This lever props a breaker's link; a fault knocks it away and the contacts open. Sizes in mm from the rotor's axis, contacts shut: x forward, y up, z left of the pole's middle.
- Turns on a 2 mm pin between z 1 and 3.4; 10° trips it, front down.
- Closing carries rotor and lever up to 8.8° past this position, front up, clear of plunger and bimetal; latched, with all play taken up, they stay about 2° past it.
- Link: 1.5 wire, 8 from the axis, 12° below forward, pushing inward. The lever must drop back behind it.
- Rests on the rotor's 2 mm peg at (-3.5, 4).
- Short circuit: a 2.2 plunger rises 4 from (-16, -7.3) at z 0.
- Overload: a bimetal strip, z ±4.5, bends down from y 10.9 at x 11.
- A 2 mm pin at (2.8, 7) couples the other pole.
- Return spring's leg at (-5.7, 0.6), z 3.8.
- Window at y 0.8 to 2.8, z 1.5 to 6.5, x 14.7: colour only with the rotor open, 22° lower.
- 40,000 a year.

Two releases, a coupling pin and a position flag meet in one small lever. Moulding it in glass-filled, flame-retardant nylon makes it one piece and insulates the parts.

- The nose ends 6.85 mm from the axis, 0.4 mm short of the link's wire, so it can drop back behind it. It overlaps the wire's centre line by 0.75 mm.
- The lever is a 2 mm plate beside the arm, but the plunger rises in the middle plane. A 1.8 mm peg on the tail reaches across to z -1 and takes the blow.
- The flag is a plate 4 mm high that reaches from z 1.2 to 7. It covers the whole window when the rotor is open. With the contacts shut it stands above the window, and its upper edge lies under the bimetal.
- The coupling hole is 1.98 mm, a push fit for the 2 mm pin.
- A short peg on the left face takes the spring's leg.

The model, in build123d:

```python
"""Trip lever. It turns with the rotor and carries the position flag, whose edge the bimetal meets. Its nose props the link; the plunger strikes its tail."""

from math import copysign, cos, radians, sin
from build123d import *

DRAFT = 0.5
MODULE = 17.8
HALF = MODULE / 2
PIVOT_D = 2
PEG_D = 1.6
FLAG_Z = 4
FLAG_WAY = 29
ROTOR_SWING = 22
LATCH_R = 8
LATCH_ANGLE = -12
LINK_D = 1.5
LAYER = 1.2
LAYER_T = 2
RESET_GAP = 0.4
LATCH_BITE = 0.75
TRIP_PIN_AT = (2.8, 7)
RETURN_SPRING = dict(d=0.4, radius=2.7, pitch=0.44, turns=5, leg=6)
TRIP_SPRING_TURN = 211.5
CUT = Mode.SUBTRACT


def turned(point, angle, about=(0, 0)):
    x, y, a = *point, radians(angle)
    return about[0] + x * cos(a) - y * sin(a), about[1] + x * sin(a) + y * cos(a)


def pad(x0, y0, x1, y1, z0, z1, mode=Mode.ADD, r=0, draft=DRAFT, plane=Plane.XY):
    """A rectangular rib or pocket that narrows from z0 to z1."""
    with BuildSketch(plane.offset(z0)) as outline:
        with Locations(((x0 + x1) / 2, (y0 + y1) / 2)):
            Rectangle(abs(x1 - x0), abs(y1 - y0))
        if r:
            fillet(outline.vertices(), r)
    return extrude(outline.sketch, z1 - z0, taper=draft, mode=mode)


def drafted(sketch, height, mode=Mode.ADD, angle=DRAFT):
    """An extrusion whose sides are then drafted, so that its inside corners stay sharp."""
    parting, body = Plane(sketch.face()), extrude(sketch, height, mode=Mode.PRIVATE).solid()
    if angle:
        body = body.draft(body.faces().filter_by(parting, reverse=True), parting, copysign(angle, height))
    add(body, mode=mode)


def prism(points, z0, z1, mode=Mode.ADD, draft=DRAFT, plane=Plane.XY):
    """A rib or pocket of any outline that narrows from z0 to z1."""
    with BuildSketch(plane.offset(z0)) as outline:
        Polygon(*points, align=None)
    drafted(outline.sketch, z1 - z0, mode, draft)


def post(places, d, z0, z1, mode=Mode.ADD, draft=DRAFT, plane=Plane.XY):
    """Round bosses or cored holes that narrow from z0 to z1."""
    with BuildSketch(plane.offset(z0)) as outline:
        with Locations(*places):
            Circle(d / 2)
    return extrude(outline.sketch, z1 - z0, taper=draft, mode=mode)


def bore(places, d, z0, z1, plane=Plane.XY):
    post(places, d, z0, z1, CUT, 0, plane)


def spring_peg(leg, turn, about=(0, 0)):
    """The peg on which a return spring's first (-1) or last (1) leg bears."""
    return turned((RETURN_SPRING["radius"] + (RETURN_SPRING["d"] + PEG_D) / 2, 5 * leg), turn, about)


paddle, prop, face = (-16.5, -3.7), LATCH_R - LINK_D / 2 - RESET_GAP, LAYER + LAYER_T
nose = [turned(p, LATCH_ANGLE) for p in ((2.4, -2.4), (prop, -1.8), (prop, LATCH_BITE), (2.5, LATCH_BITE))]
flag = [turned((13.5, y), FLAG_WAY) for y in (-0.6, 2.2)]
with BuildPart() as lever:
    prism([(-17, -3.1), (-16, -4.3), (-10.5, -1.3), (-2.5, -1.3), (-1.5, -2.4), *nose, (2, 3.2), (4.5, 4.8), *flag, (1.5, 9), (-1, 5.2), (-2.5, 5.2),
           (-2.5, 2), (-11.5, 2)], face, LAYER)
    for z in (LAYER, FLAG_Z + 3):
        pad(13, -1.6, 14.3, 2.4, face, z, plane=Plane.XY.rotated((0, 0, FLAG_WAY)))
    post([paddle], 1.8, face, -1)
    post([spring_peg(-1, TRIP_SPRING_TURN + ROTOR_SWING)], PEG_D, face, 5, draft=0)
    bore([TRIP_PIN_AT], PIVOT_D - 0.02, 0, HALF)
    Hole(PIVOT_D / 2 + 0.1)

result = lever.part
```
